We need the top plate of a small classroom robot, 2,000 a year, used indoors. Measure from its centreline and the wheel axle line.

- Two motor brackets weld underneath, outer faces 52 mm each side. Their flanges are 62 × 14 mm, with 3.2 mm locating holes 11 mm inboard, 22 mm ahead of and behind the axle.
- A castor bracket welds underneath, front face 89 mm ahead. Its 62 mm wide flange has 3.2 mm holes 25 mm each side, 78 mm ahead.
- A battery box hangs on two M3 screws, 6.35 mm right of centre, 10.95 ahead and 14.45 behind. Its switch lever rises from 34 mm behind; stay clear.
- Class parts attach by M3 screws at 12.7 mm spacing.
- A connector 10.5 mm across passes through, left of centre.
- A hand presses mid-plate with 50 N.

Brackets must locate without a jig.

The plate is steel DC01, 1.21 mm thick, turret punched flat: many round holes in a few sizes suit that process. It measures 104 × 120 mm and ends 31 mm behind the axle, 3 mm short of the switch lever.

With 50 N between webs 103 mm apart, the moment is 50 × 103/4 = 1,290 N mm. Half of the 92 mm net section gives 115 MPa, under DC01's 140 MPa.

Six 3 mm pegs, half-sheared 0.7 mm downward, enter the bracket holes and replace a welding jig. The 6 × 6 grid of 4 mm holes stays 4 mm clear of the side flanges. One grid hole takes a battery-box screw; one extra hole behind the grid takes the other. The 11 mm cable hole sits midway between four grid holes, leaving 1.5 mm of steel to each. The front corners have R15, with two further holes in each.

The part in FreeCAD (millimetres):

```python
"""Deck."""

import FreeCAD as App
import Part
from FreeCAD import Vector

SHEET = 1.21  # 18 gauge
DECK_W = 104
DECK_FRONT, DECK_REAR = -89, 31
DECK_CORNER = 15
DECK_REAR_CORNER = 2
PILOT_D = 3
PILOT_H = 0.7
PILOT_IN = 11
SIDE_PILOTS, NOSE_PILOTS = (-22, 22), (-25, 25)  # along each flange
PILOTS = [(side * (DECK_W / 2 - PILOT_IN), y) for side in (-1, 1) for y in SIDE_PILOTS] + [(x, DECK_FRONT + PILOT_IN) for x in NOSE_PILOTS]
DECK_HOLE = 4
GRID_PITCH, GRID_COUNT, GRID_Y = 12.7, 6, -30
CORNER_HOLES = [(side * x, y) for side in (-1, 1) for x, y in ((42.5, -70), (37.5, -80))]
CABLE_HOLE, CABLE_HOLE_AT = 11, (25.4, -4.6)  # passes a motor lead's receptacle, 10.5 over its wings
CASE_AT = (-GRID_PITCH / 2, GRID_Y + GRID_PITCH * (GRID_COUNT - 1) / 2)  # under the deck's last row of holes
CASE_SCREWS = [(CASE_AT[0], CASE_AT[1] + way * GRID_PITCH) for way in (-1, 1)]  # on the deck: a hole of the grid, and one more behind it

deck = Part.makeBox(DECK_W, DECK_REAR - DECK_FRONT, SHEET, Vector(-DECK_W / 2, DECK_FRONT, 0))
for y, radius in ((DECK_FRONT, DECK_CORNER), (DECK_REAR, DECK_REAR_CORNER)):
    corners = [e for e in deck.Edges if e.BoundBox.ZLength > SHEET / 2 and abs(e.CenterOfMass.y - y) < 0.01]
    deck = deck.makeFillet(radius, corners)

steps = [(i - (GRID_COUNT - 1) / 2) * GRID_PITCH for i in range(GRID_COUNT)]
grid = [(x, GRID_Y + y) for x in steps for y in steps]
holes = [Part.makeCylinder(DECK_HOLE / 2, SHEET + 2, Vector(x, y, -1)) for x, y in grid + CORNER_HOLES + [CASE_SCREWS[1]]]
holes.append(Part.makeCylinder(CABLE_HOLE / 2, SHEET + 2, Vector(*CABLE_HOLE_AT, -1)))
deck = deck.cut(holes)

# a peg below, a pit above
pegs = [Part.makeCylinder(PILOT_D / 2, PILOT_H, Vector(x, y, -PILOT_H)) for x, y in PILOTS]
pits = [Part.makeCylinder(PILOT_D / 2, PILOT_H, Vector(x, y, SHEET - PILOT_H)) for x, y in PILOTS]
deck = deck.fuse(pegs).cut(pits).removeSplitter()

result = deck
Part.show(result)
```
